A glass code disc has to turn with a servo motor's shaft at up to 6000 rpm and about 95 °C, and this hub joins the two. Taking the rear face of the bearing's inner ring (15 x 20.4 mm) as zero, the shaft's 10.02 mm stub ends 6.5 mm back and has an M4 thread in its end; the disc, 1 mm thick with a 16 mm bore, must sit at 10.8 mm and be adjustable sideways before it is bonded, and a circuit board with a 9 mm central hole starts at 13 mm. The hub also keeps the inner ring on the shaft against a pull of 147 N, runs through a 23 mm passage up to 3 mm back, and must let a part with a 27.2 mm opening pass over it; 40,000 are needed a year.

The disc's seat must run square to the shaft, so I turn bore, foot and seat in one chucking. 6061-T6 cuts fast and adds little inertia.

The 10 mm bore is 0.02 mm tight on the stub. Aluminium outgrows steel by about 0.009 mm here at 95 °C, so some grip remains. An M4 screw through a 2 mm web keeps the hub home. The web stays 0.5 mm off the stub's end, so the screw pulls the 18 mm foot against the inner ring and holds it there.

A flange 24 mm wide and 1.5 thick carries the disc at 10.8 mm and still passes the 27.2 mm opening. The spigot above it is 15.7 mm, which lets the disc move 0.15 mm each way for centring. The hub ends at 12 mm, 1 mm short of the board. An 8 mm counterbore, 3 mm deep, sinks the screw's head until it is level with the board's near face.

The model, in build123d:

```python
"""Encoder hub. Z = 0 lies 1.5 mm behind the inner ring's rear face, on which the foot rests at Z = 1.5; rearwards is minus."""

from build123d import *

LEAD_IN = 0.5
CLEAR = {2.5: 2.9, 3: 3.4, 4: 4.5}
BRACKET_FLOOR = 1.5
STUB_D = 10
HUB_M = 4
HOLDER_H = 11.5
DETECTOR_H = 0.9
OPTIC_GAP = 0.3
DISC_BORE = 16
DISC_T = 1
DISC_PLAY = 0.3
DISC_AT = DETECTOR_H + OPTIC_GAP + DISC_T - HOLDER_H
HUB_FOOT_D, HUB_FLANGE_D, HUB_FLANGE_T, HUB_END, HUB_WEB, HUB_CBORE = 18, 24, 1.5, -10.5, (-5.5, -7.5), 8


def half_section(points):
    """A sketch to revolve about Z, from points (diameter, z)."""
    with BuildSketch(Plane.XZ) as sketch:
        Polygon(*[(d / 2, z) for d, z in points], align=None)
    return sketch.sketch


def hub_profile():
    """Outside from the foot rearwards, then the inside back to the foot."""
    spigot, shelf = DISC_BORE - DISC_PLAY, DISC_AT + HUB_FLANGE_T
    outside = [(HUB_FOOT_D - 0.6, BRACKET_FLOOR), (HUB_FOOT_D, BRACKET_FLOOR - 0.3), (HUB_FOOT_D, shelf), (HUB_FLANGE_D, shelf), (HUB_FLANGE_D, DISC_AT), (spigot, DISC_AT), (spigot, HUB_END + 0.3), (spigot - 0.6, HUB_END)]
    inside = [(HUB_CBORE, HUB_END), (HUB_CBORE, HUB_WEB[1]), (CLEAR[HUB_M], HUB_WEB[1]), (CLEAR[HUB_M], HUB_WEB[0]), (STUB_D, HUB_WEB[0]), (STUB_D, BRACKET_FLOOR - LEAD_IN), (STUB_D + 2 * LEAD_IN, BRACKET_FLOOR)]
    return outside, inside


outside, inside = hub_profile()
with BuildPart() as hub:
    revolve(half_section(outside + inside), Axis.Z)

result = hub.part
```
